A hand lever locks a drone's folding arm, and it needs a pivot that can also take up wear. The lever straddles a fixed rib 14.2 mm thick. It is 22 mm wide outside, with a gap of 14.6 mm between its cheeks. Lever and rib both have eyes 12 mm across, and their holes will be bored to suit your pin.

Turning the pin from outside with a screwdriver must shift the lever's pivot by at least 0.6 mm either way along the lever. An M4 set screw through the rib then bears on the pin and holds the setting. The pin goes in from one side with the lever already in place, and nothing may stand out past the lever. Shut, the latch loads the pivot with 0.8 kN, and a hard touchdown with about 2.4 kN. It works outdoors, in rain.

An eccentric does both jobs. The two ends share one axis and carry the lever, while the middle, which sits in the rib, lies 0.7 mm off it. From its middle setting, a quarter turn either way moves the pivot 0.7 mm along the lever.

To enter from one side, each step must lie within the outline of the one behind it. The tip is 4.46 mm across, the middle 5.96 mm and the head 7.46 mm. Even with the offset, the tip passes the rib's bore and the middle passes the lever's larger hole.

The pin is turned from 42CrMo4 and nickel plated. Half the touchdown load, 1.2 kN, puts 77 MPa of shear on the tip. It is 21.6 mm long, and its middle is as long as the rib is thick. The lever can slide 0.2 mm to either side on the rib, and then one end of a pin as long as the lever is wide, 22 mm, would stand out by as much. So head and tip are each 3.7 mm long instead of 3.9 mm, and with the head against the rib neither end stands out. The screwdriver slot, 1 mm wide and 1.5 mm deep, runs along the offset, so it shows the line on which the offset lies, but not to which side. By the slot alone the two end settings, 1.4 mm apart, would look alike. A drilled dot beside one end of the slot tells them apart: the pivot lies off the rib's hole toward that end.

CAD program (CadQuery, mm):

```python
"""Latch pin. Head and tip carry the lever; the middle lies off centre, toward -x, in the rib."""

import cadquery as cq

LEAD_IN = 0.5
RIB_W = 14.2
PIN_PLAY = 0.04
CAM_HEAD, CAM_D, CAM_TIP, CAM_THROW, CAM_SLOT = 7.5, 6, 4.5, 0.7, (1, 1.5)
CAM_DOT, CAM_DOT_R = (2.4, 1.6), 0.5  # beside the slot's end toward which the pivot lies off the rib's hole
LEVER_W = 22
LEVER_PLAY = 0.2  # the lever slides so far to either side on the rib

half = LEVER_W / 2 - LEVER_PLAY  # neither end stands out past the lever
end = half - RIB_W / 2

slot_w, slot_depth = CAM_SLOT
head = (
    cq.Workplane("XY", origin=(0, 0, half))
    .circle((CAM_HEAD - PIN_PLAY) / 2)
    .extrude(-end)
    .faces(">Z")
    .workplane(origin=(0, 0, half))
    .rect(CAM_HEAD, slot_w)
    .cutBlind(-slot_depth)
)
dot = cq.Solid.makeCone(
    CAM_DOT_R, 0, CAM_DOT_R, pnt=cq.Vector(*CAM_DOT, half), dir=cq.Vector(0, 0, -1)
)
middle = (
    cq.Workplane("XY", origin=(-CAM_THROW, 0, 0))
    .circle((CAM_D - PIN_PLAY) / 2)
    .extrude(RIB_W / 2, both=True)
)
tip = (
    cq.Workplane("XY", origin=(0, 0, -half))
    .circle((CAM_TIP - PIN_PLAY) / 2)
    .extrude(end)
    .faces("<Z")
    .edges()
    .chamfer(LEAD_IN)
)

result = head.cut(cq.Workplane(obj=dot)).union(middle).union(tip)
```
